This part closes the hub of a quadcopter from below. Four flat arms lie on it at 45 degrees, and screws from beneath clamp them against a plate above. Positions are from the hub's centre, x fore and aft.

- Arms: 14 mm wide at the bolts; their roots start 10 mm from the centre.
- M4 arm bolts: on each arm's line, 51.5 mm out.
- M3 screws: at (±31, ±18) and (±15.25, ±15.25) mm.
- Four grooved steel pins, 3 mm, at (±8, ±21) mm. This part must hold them upright; they go in from below.
- Load: each arm carries 38 N upward, 201 mm out. It pivots at its bolt and presses its inner end down on this part.
- Use: outdoors, with frequent crashes and constant vibration.
- Number: 2,000 a year.

Levering about the bolt, each arm presses its inner end down with 38 x 149.5 / 41.5 = 137 N. The nearest screw is 11.6 mm further out, so the plate sees about 1,590 N mm. Roughly 26 mm of width remains there beside the holes: at 3 mm thick that is 41 MPa, against 550 MPa for quasi-isotropic T700 plate. Quasi-isotropic sheet suits loads that arrive from four directions.

The plate is drilled and routed. Its four lobes are as wide as the arms and run 9 mm past the bolts, with 4.9 mm of material on each side of a bolt hole. The 16 mm centre window is turned 45 degrees, so its sides lie square to the arms, 8 mm from the centre. Every root therefore still lands on material.

Screw holes have clearance, 4.2 and 3.2 mm. The pin holes are 3.0 mm, for a press fit, with a 0.3 mm chamfer on the underside where the pins enter.

CAD program (build123d, mm):

```python
"""Bottom plate. Clamps the arm roots from below and carries the locating pins. Its chamfered face is the frame's underside."""

import math
from build123d import *

BOTTOM_T = 3
CORNER_R = 0.8
NOTCH_R = 1.5
LEAD_IN = 0.3
M3_CLEAR = 3.2
M4_CLEAR = 4.2
ARM_ANGLE = 45
ARM_W = 14
BOLT_R = 51.5
LOBE_R = 60.5
LOBE_CHAMFER = 1.5
LOBE_ROOT_R = 47.5
HUB_X = 37
HUB_Y = 27
HUB_FLAT = 2
SHOULDER_Y = 17
HUB_END_X = 26
HUB_WINDOW = 16
STACK_PITCH = 30.5  # standard controller stack, M3
PIN_X, PIN_Y = 8, 21
PIN_D = 3  # ISO 8745 grooved pin, and its drilled seat in the bottom plate
CENTRE_X, CENTRE_Y = 31, 18
SIN, COS = math.sin(math.radians(ARM_ANGLE)), math.cos(math.radians(ARM_ANGLE))


def on_hub(along, across):
    """A point of the rear right arm, in the frame's x and y."""
    return along * COS - across * SIN, along * SIN + across * COS


def four(x, y):
    return [(x, y), (-x, y), (-x, -y), (x, -y)]


def both_sides(side):
    return side + [(x, -y) for x, y in side[::-1] if y]


def other_end(points):
    return [(-x, y) for x, y in points[::-1]]


BOLTS = four(*on_hub(BOLT_R, 0))
STACK = four(STACK_PITCH / 2, STACK_PITCH / 2)
PINS = four(PIN_X, PIN_Y)
CENTRE_POSTS = four(CENTRE_X, CENTRE_Y)
LOBE_HEEL = (HUB_X, HUB_X - ARM_W / 2 / SIN)
LOBE = [(HUB_FLAT, HUB_Y), on_hub(LOBE_ROOT_R, ARM_W / 2), on_hub(LOBE_R - LOBE_CHAMFER, ARM_W / 2), on_hub(LOBE_R, ARM_W / 2 - LOBE_CHAMFER),
        on_hub(LOBE_R, LOBE_CHAMFER - ARM_W / 2), on_hub(LOBE_R - LOBE_CHAMFER, -ARM_W / 2), LOBE_HEEL]


def rounded(points, outer_r, inner_r):
    """A polygon whose outward corners have one radius and whose inward corners have another."""
    corners = list(zip(points[-1:] + points[:-1], points, points[1:] + points[:1]))
    if sum(a[0] * b[1] - b[0] * a[1] for a, b, _ in corners) < 0:
        return rounded(points[::-1], outer_r, inner_r)
    with BuildSketch() as sketch:
        Polygon(*points, align=None)
        for radius, way in ((outer_r, 1), (inner_r, -1)):
            at = [b for a, b, c in corners if way * ((b[0] - a[0]) * (c[1] - b[1]) - (b[1] - a[1]) * (c[0] - b[0])) > 1e-6]
            if radius and at:
                fillet([v for v in sketch.vertices() if any(math.dist((v.X, v.Y), p) < 1e-4 for p in at)], radius)
    return sketch.sketch


def outline(points):
    return rounded(points, CORNER_R, NOTCH_R)


def rims(part, z, centres, diameter):
    """The round edges of holes at height z."""
    return [e for e in part.edges().filter_by(GeomType.CIRCLE)
            if abs(e.radius - diameter / 2) < 1e-4 and any((e.arc_center - Vector(x, y, z)).length < 1e-4 for x, y in centres)]


rear = LOBE + [(HUB_X, SHOULDER_Y), (HUB_END_X, SHOULDER_Y - (HUB_X - HUB_END_X))]
with BuildPart() as plate:
    with BuildSketch():
        add(outline(both_sides(other_end(rear) + rear)))
        RectangleRounded(HUB_WINDOW, HUB_WINDOW, 2 * NOTCH_R, rotation=ARM_ANGLE, mode=Mode.SUBTRACT)
    extrude(amount=BOTTOM_T)
    with Locations(*BOLTS):
        Hole(M4_CLEAR / 2)
    with Locations(*CENTRE_POSTS, *STACK):
        Hole(M3_CLEAR / 2)
    with Locations(*PINS):
        Hole(PIN_D / 2)
    chamfer(rims(plate, BOTTOM_T, PINS, PIN_D), LEAD_IN)

result = plate.part
```
